We need the hinged tip of a prosthetic claw's fixed finger. A bottle hook sits behind it on a nose of the claw's body, and the tip must curl without moving the hook. Origin at the pivot, x to the tip, y to the grip side.

- Pivot: a 3.9 mm pin through the claw's tongue, which is 30 mm wide and 10 mm in radius. The claw is 46 mm wide here. The pin's M3 end screws into an insert, 4 mm long, that is pressed into the pivot hole on one side of the tip.
- The tongue has a notch from 0 to 100 degrees round the pivot, outside 4 mm radius. The tip must swing 20 degrees inward and stop at both ends.
- A 5.5 mm spring in the middle pushes with 30 N at y = 6.8, and seats at x = 6.
- The nose fills the back up to y = 0. It is 22 mm wide to about x = 21, then narrows to 16 mm at x = 35.
- The grip face carries a soft strip 20 mm wide and ends about 45 mm from the pivot.
- Up to 25 N of grip at the end.
- 20 a year; wet use.

The tip has to straddle both the claw's tongue and the nose, so it is a fork with a hollow back. PA12, sintered lying flat, gives that shape without tools.

Two ears, each 7.7 mm thick, run beside the tongue with 0.3 mm of play and end flush with the claw. Their 4 mm pivot holes are reamed in one jig. An 80 degree web joins them and lies in the tongue's 100 degree notch; the 20 degrees left over are the swing, and the notch's walls are the stops. With 25 N at 45 mm, the web sees about 156 N at 7.2 mm radius, under 1 MPa.

The back is cut out round the nose with 0.3 mm at its sides and none at y = 0, so the tip rests on the nose and curls away from it. About 4 mm of wall stands on each side, less at the back's rounded edges. The body narrows from 39 to 22 mm toward the end, where a flat face of 15.5 mm takes the strip. A wall closes over the spring's pocket, and a small screw hole near the end backs up the strip's bond.

The part in CadQuery (millimetres):

```python
"""Hook fingertip."""

import math
import cadquery as cq

PLAY = 0.3  # between printed pieces that move
FAR = 120
BODY_TOP = 23
TIP_R = 10
TIP_PIN = 4
TIP_WEB, TIP_HUB, TIP_SPRING_R = 80, 4, 6.8
TIP_SPRING_SEAT, TIP_SPRING_COVER = 6, 11.2  # from the pivot to the springs' seat in the fingertip, and to the outside of the wall over them
FIXED_SPRINGS = (0,)
FIXED_TONGUE, FIXED_EAR = 15, BODY_TOP
FIXED_BACK = ((1.3, -9.5), (44, -3.5))
TIP_SPRING = (1, 5.5, 11, 21.5, 18)  # about 30 N as fitted, 55 N with the tip curled
STRIP_T = 3
STRIP_W = 20
STRIP_SCREW = (38.5, 0.3)
STRIP_PILOT = 1.8
FIXED_STRIP_START = (44.9, 1.8, 155)
FIXED_STRIP = ((13, -46, 7.5, 0), (3, 85, 17.5, 0), (15, -72, 16.5, 0), (7, 0, 0, 0))
HOOK_NOSE = ((2, 11), (20, 11), (34, 8))  # of the claw's body, in the fingertip's back, carries the hook: length along it, half width


def polar(angle, r, about=(0, 0)):
    return about[0] + r * math.cos(math.radians(angle)), about[1] + r * math.sin(math.radians(angle))


def outline(corners):
    """A polygon; a corner with a third number is rounded to that radius."""
    points = [c[:2] for c in corners]
    sketch = cq.Sketch().polygon([*points, points[0]])
    for x, y, *r in corners:
        if r:
            sketch = sketch.reset().vertices(cq.selectors.NearestToPointSelector((x, y, 0))).fillet(r[0])
    return sketch.reset()


BACK_START = cq.Vector(*FIXED_BACK[0])
BACK_WAY = cq.Vector(*FIXED_BACK[1]) - BACK_START
HOOK_SEAT = cq.Plane(BACK_START, BACK_WAY, cq.Vector(BACK_WAY.y, -BACK_WAY.x, 0))  # the fixed fingertip's back, from its pivot


def hook_nose(grow):
    """Round the fixed fingertip's pivot. The fingertip lies on it, and curls away from it."""
    side = [(HOOK_NOSE[0][0], HOOK_NOSE[0][1] + grow), *[(x + grow, half + grow) for x, half in HOOK_NOSE[1:]]]
    nose = (
        cq.Workplane(HOOK_SEAT)
        .workplane(offset=grow)
        .polyline([*[(x, -half) for x, half in side], *reversed(side)])
        .close()
        .extrude(-2 * TIP_R)
    )
    return nose.cut(cq.Workplane().box(2 * FAR, FAR, 2 * FAR, centered=(True, False, True)))


def finger_body(halves, corners):
    """A finger that tapers in thickness along its rounded back, cut to its outline."""
    along = BACK_WAY.normalized()
    across = cq.Vector(-along.y, along.x, 0)
    first, last = [
        cq.Sketch().rect(50, 2 * (halves[0] + (halves[1] - halves[0]) * share)).vertices().fillet(3.5).reset()
        for share in (-0.3, 1.3)
    ]
    return (
        cq.Workplane(cq.Plane(BACK_START + BACK_WAY * -0.3 + across * 25, across, along))
        .placeSketch(first, last.moved(cq.Location(cq.Vector(0, 0, 1.6 * BACK_WAY.Length))))
        .loft()
        .intersect(cq.Workplane().placeSketch(outline(corners)).extrude(FAR, both=True))
    )


# The face of the fingertip that the strip is bonded to
pad_tip = polar(FIXED_STRIP_START[2] + 90, STRIP_T / 2, FIXED_STRIP_START[:2])
pad_heel = polar(FIXED_STRIP_START[2], FIXED_STRIP[0][0] + 2.5, pad_tip)

body = finger_body(
    (19.5, 11),
    [(3, -15), (pad_tip[0] - 3, -15), pad_tip, pad_heel, (25.5, 12.5, 3), (15, 8.5, 12), (6.5, 8.5), (3, 0)],
)
ears = cq.Workplane().cylinder(2 * FIXED_EAR, TIP_R).edges("%CIRCLE").fillet(1.2)

inner, outer = TIP_HUB + PLAY, TIP_R + 0.6
web = (
    cq.Workplane()
    .moveTo(inner, 0)
    .lineTo(outer, 0)
    .threePointArc(polar(TIP_WEB / 2, outer), polar(TIP_WEB, outer))
    .lineTo(*polar(TIP_WEB, inner))
    .threePointArc(polar(TIP_WEB / 2, inner), (inner, 0))
    .close()
    .extrude(FIXED_TONGUE + PLAY, both=True)
)

# the wall over its spring
crest = polar(TIP_WEB, TIP_SPRING_COVER / math.sin(math.radians(TIP_WEB)))
cover = (
    cq.Workplane()
    .placeSketch(
        outline([
            polar(TIP_WEB, TIP_SPRING_R),
            (3 * TIP_SPRING_SEAT, TIP_SPRING_R),
            (TIP_SPRING_SEAT + 2, TIP_SPRING_COVER, 4),
            crest,
        ])
    )
    .extrude(STRIP_W / 2, both=True)
)

spring_pockets = (
    cq.Workplane("YZ", origin=(TIP_SPRING_SEAT - TIP_SPRING[4], 0, 0))
    .pushPoints([(TIP_SPRING_R, z) for z in FIXED_SPRINGS])
    .circle(TIP_SPRING[1] / 2 + 0.4)
    .extrude(TIP_SPRING[4])
)

screw_place = cq.Workplane(HOOK_SEAT).workplane(offset=-STRIP_SCREW[1]).center(STRIP_SCREW[0], 0)
screw_head = screw_place.circle(2.4).extrude(3)
screw_pilot = screw_place.circle(STRIP_PILOT / 2).extrude(-FAR)

result = (
    body.union(ears)
    .cut(cq.Workplane().cylinder(2 * (FIXED_TONGUE + PLAY), TIP_R + PLAY))
    .union(web)
    .cut(cq.Workplane().cylinder(FAR, TIP_PIN / 2))  # also takes the M3 insert
    .union(cover)
    .cut(spring_pockets)
    .cut(screw_head)
    .cut(screw_pilot)
    .cut(hook_nose(PLAY))
)
```
